A rigid copper socket can't press on a 4 mm pin by itself, so a springy insert has to bridge the two and pass 30 A. It lives in a recess 4.6 mm across and 8.8 long, and gets there through a 4.3 mm lip; counted from the recess's outer end, the pin's tip comes to rest at 7.6 with its last 1 mm rounded. The plug is mated by hand now and then, stands outdoors at up to 85 °C, and sells 200,000 a year with one insert in each.

The gap is only 0.3 mm all round, so the spring must be thin, strong and conductive: mill-hardened beryllium copper, 0.15 thick, stamped, closed round and silvered.

The band is a nine-sided ring with one side left out. The open seam lets it shrink through the 4.3 lip and spring out to 4.6. Eight fingers, 1 mm wide, hang from a 1.2 mm ring at the outer end, and the whole is 8.6 long.

Each finger slopes inward by 3.5° to a waist 3.7 mm across. The pin pushes it out by 0.14, and on a span of 6.6 mm that gives 48 × 128,000 × 0.00028 × 0.14 / 6.6³ ≈ 0.8 N. The waist lies 4.9 from the outer end, well over the pin's full diameter.

The fingers total only 1.2 mm², so they rely on pin and socket for cooling. That needs a temperature test.

CAD program (CadQuery, mm):

```python
"""Contact band. At rest, the waist of the fingers is 0.3 smaller than the mating pin."""

from math import cos, radians, sin, tan
import cadquery as cq

RECESS_D = 4.6
BAND_T, BAND_SIDES, BAND_RING = 0.15, 9, 1.2
FINGER_W, FINGER_FLAT, FINGER_SLOPE, FINGER_ANGLE, FINGER_R = 1, 0.4, 3.3, 3.5, 1
BAND_TURN = 360 / BAND_SIDES
BAND_CORNER_R = RECESS_D / 2 - FINGER_W / 2 / sin(radians(BAND_TURN / 2))
BAND_APOTHEM = BAND_CORNER_R + FINGER_W / 2 / tan(radians(BAND_TURN / 2))

x, knee = BAND_APOTHEM, BAND_RING + FINGER_FLAT
dip, run = FINGER_SLOPE * sin(radians(FINGER_ANGLE)), FINGER_SLOPE * cos(radians(FINGER_ANGLE))
top = knee + 2 * run + FINGER_FLAT

# Centres of the bends, shared by the outer and inner faces
setback = FINGER_R * tan(radians(FINGER_ANGLE / 2))
low = (x - FINGER_R, knee - setback)
waist = (x - dip + FINGER_R / cos(radians(FINGER_ANGLE)), knee + run)
high = (x - FINGER_R, knee + 2 * run + setback)


def bend(profile, centre, radius, start, end):
    """Draw a line to the start of an arc, then the arc."""
    first, middle, last = [
        (centre[0] + radius * cos(radians(a)), centre[1] + radius * sin(radians(a)))
        for a in (start, (start + end) / 2, end)
    ]
    return profile.lineTo(*first).threePointArc(middle, last)


profile = cq.Workplane("XZ").moveTo(x, 0)
profile = bend(profile, low, FINGER_R, 0, FINGER_ANGLE)
profile = bend(profile, waist, FINGER_R, 180 + FINGER_ANGLE, 180 - FINGER_ANGLE)
profile = bend(profile, high, FINGER_R, -FINGER_ANGLE, 0)
profile = profile.lineTo(x, top).lineTo(x - BAND_T, top)
profile = bend(profile, high, FINGER_R - BAND_T, 0, -FINGER_ANGLE)
profile = bend(profile, waist, FINGER_R + BAND_T, 180 - FINGER_ANGLE, 180 + FINGER_ANGLE)
profile = bend(profile, low, FINGER_R - BAND_T, FINGER_ANGLE, 0)
finger = profile.lineTo(x - BAND_T, 0).close().extrude(FINGER_W / 2, both=True)

corner = (
    cq.Workplane("XZ")
    .moveTo(BAND_CORNER_R - BAND_T, 0)
    .rect(BAND_T, BAND_RING, centered=False)
    .revolve(BAND_TURN, (0, 0, 0), (0, 1, 0))
    .translate((x - BAND_CORNER_R, FINGER_W / 2, 0))
)

# One side is left open, so that the band can shrink to pass the socket's lip
band = finger
for i in range(1, BAND_SIDES - 1):
    band = band.union(corner.rotate((0, 0, 0), (0, 0, 1), (i - 1) * BAND_TURN))
    band = band.union(finger.rotate((0, 0, 0), (0, 0, 1), i * BAND_TURN))

result = band
```
